Under a robot's water tank a plate carries the washable mop pad; 500,000 a year. Measure from the body's centre (x aside, y rearward) and from the floor. The tank's underside is flat at 10 mm. The flat ends at x ±124 and, behind, at a radius of 168, from where it slopes up to the rear edge, 17.8 up at a radius of 175. It has upward slots 4.3 wide fore and aft, 7 long aside and 3.5 deep at x ±80, y 135, and pockets at x ±118, y 86, with ledges 14.4 up whose edges lie at x ±118.7. Water drips from jets at x 0 and ±60, y 69. A sensor above x -47.5, y 97 looks for a 4 x 2 magnet. The pad is 4 thick and up to 258 wide, hangs on hook tape and should be squeezed by 1. It presses up with about 5 N. The owner pulls the plate off by hand for washing.

A 4 mm pad squeezed by 1 puts the plate's underside 3 above the floor. The plate is 2.2 thick, 260 wide and rounded to a radius of 171.5 behind. A tongue 186 wide reaches forward under the jets. There each jet has a 4 mm hole with a low cup round it, so the water goes to the pad and doesn't spread over the plate.

It is moulded in PC-ABS, which stands water and lets the clips bend. A rim 1.5 thick rises to 9.95 above the floor, to pass the pad's push on to the tank. Its outer face lies at x ±123.5 and a radius of 167.5, 0.5 inside the edge of the tank's flat underside. A rim along the plate's own edge would miss that flat: at the sides it would stand almost 4 outside the tank, and behind it would lie at least 1.3 under the slope. The push would then lift the plate by about 0.5, until the pegs meet the ends of their slots, and halve the squeeze. Two ribs as high as the rim bear on the tank at x ±62. On the rim alone the plate would bow up at the middle of its front by more than half the squeeze; with the ribs it bows by about 0.2.

Two 4 mm pegs take the fore and aft drag. Their slots leave them 1.5 of play to each side and the clips have only about 0.2, so the clips hold the plate up and take the side drag as the robot turns. Each clip is 14.8 wide and bends about 0.7 to pass its ledge. With the barb's tip almost 11 above the plate, that strains it by about 1.3%, which is near the limit for daily use and has to be tested. Barbs flat underneath would lock on the ledges, and the owner couldn't pull the plate off. So the underside of each barb is a ramp 1.5 high, at 30° to the pull, and each clip lets go at about 16 N. Plate and wet pad together weigh only about 2 N. The owner pulls at the plate's edge, which stands 6 outside the tank at the sides. Windows beside the clips let the core form the barbs. A ring places the magnet, which is glued in.

The part in CadQuery (millimetres):

```python
"""Mop plate."""

import cadquery as cq

WALL = 2.2
DRAFT = 1.0
SHUT = 3.5
UNDER = 10
MOP_MAGNET = (-47.5, 97)
MAGNET = (4, 2)
MOP_HALF = 130
MOP_FRONT = 74
HEM_HALF = 93
HEM_FRONT = 57
MOP_R = 171.5
RIM_HALF, RIM_R = 123.5, 167.5  # the rim's outer face, inside the edge of the tank's flat underside
MOP_Z = 3
CLIP = (118, 86)
DRIP_Y = 69
DRIP_PITCH = 60
MOP_PEG, MOP_PEG_D, MOP_PEG_TOP = (80, 135), 4, 13  # two pegs keep the plate from shifting fore and aft
SIDES = (1, -1)

DRIPS = [(k * DRIP_PITCH, DRIP_Y) for k in (-1, 0, 1)]
MOP_TOP, CLIP_HALF, CLIP_BARB = MOP_Z + WALL, 7.4, UNDER + 4.55
RIM_HEIGHT = UNDER - 0.05 - MOP_TOP


def rect(x0, x1, y0, y1, z):
    """A rectangle between two corners, ready to extrude from height z."""
    return cq.Workplane("XY", origin=((x0 + x1) / 2, (y0 + y1) / 2, z)).rect(x1 - x0, y1 - y0)


def top():
    return cq.Workplane("XY", origin=(0, 0, MOP_TOP))


# the plate and its hem
body = (
    rect(-MOP_HALF, MOP_HALF, MOP_FRONT, 200, MOP_Z)
    .extrude(WALL)
    .edges("|Z")
    .fillet(12)
    .intersect(cq.Workplane("XY", origin=(0, 0, MOP_Z)).circle(MOP_R).extrude(WALL))
)
hem = rect(-HEM_HALF, HEM_HALF, HEM_FRONT, 100, MOP_Z).extrude(WALL).edges("|Z").fillet(2.5)
plate = body.union(hem)

# the rim, open at the front
rim = (
    top()
    .circle(RIM_R)
    .extrude(RIM_HEIGHT, taper=DRAFT)
    .intersect(rect(-RIM_HALF, RIM_HALF, MOP_FRONT + 9, 200, MOP_TOP).extrude(RIM_HEIGHT, taper=DRAFT))
)
rim_inside = (
    top()
    .circle(RIM_R - 1.5)
    .extrude(RIM_HEIGHT, taper=-DRAFT)
    .intersect(rect(-RIM_HALF + 1.5, RIM_HALF - 1.5, 0, 200, MOP_TOP).extrude(RIM_HEIGHT, taper=-DRAFT))
)
plate = plate.union(rim.cut(rim_inside))

# ribs that keep the pad from bowing the plate up
for side in SIDES:
    rib = top().center(side * 61.75, 114.5).rect(1.5, 71).extrude(RIM_HEIGHT, taper=DRAFT)
    plate = plate.union(rib)

# a cup under each jet
plate = plate.union(top().pushPoints(DRIPS).circle(11 / 2).circle(8 / 2).extrude(1.5))

# the magnet's holder
plate = plate.union(
    top().center(*MOP_MAGNET).circle((MAGNET[0] + 3) / 2).circle((MAGNET[0] + 0.06) / 2).extrude(MAGNET[1])
)

peg = (
    cq.Workplane("XZ")
    .polyline([
        (0, MOP_TOP),
        (MOP_PEG_D / 2, MOP_TOP),
        (MOP_PEG_D / 2 - 0.08, MOP_PEG_TOP - 1),
        (1.2, MOP_PEG_TOP),
        (0, MOP_PEG_TOP),
    ])
    .close()
    .revolve(360, (0, 0, 0), (0, 1, 0))
)
for side in SIDES:
    plate = plate.union(peg.translate((side * MOP_PEG[0], MOP_PEG[1], 0)))

# a clip on each side, which tapers
x, barb = CLIP[0], CLIP_BARB
clip_profile = [
    (x - 1, MOP_Z + 1),
    (x + 0.6, MOP_Z + 1),
    (x + 0.52, barb),
    (x + 1.4, barb + 1.5),
    (x + 1.4, barb + 1.7),
    (x + 0.3, barb + 3.2),
    (x - 0.85, barb + 3.2),
]  # the ramp under the barb lets go when the plate is pulled
clip_width = rect(-200, 200, CLIP[1] - CLIP_HALF, CLIP[1] + CLIP_HALF, MOP_Z).extrude(20 - MOP_Z, taper=SHUT)
for side in SIDES:
    clip = (
        cq.Workplane("XZ", origin=(0, 100, 0))
        .polyline([(side * px, pz) for px, pz in clip_profile])
        .close()
        .extrude(30)
        .intersect(clip_width)
    )
    plate = plate.union(clip)

# slots beside the clips and drip holes
slots = (
    cq.Workplane("XY")
    .pushPoints([(side * (x + 1.4), CLIP[1]) for side in SIDES])
    .rect(1.6, 2 * CLIP_HALF)
    .extrude(MOP_TOP)
)
drips = cq.Workplane("XY").pushPoints(DRIPS).circle(4 / 2).extrude(MOP_TOP)

result = plate.cut(slots).cut(drips)
```
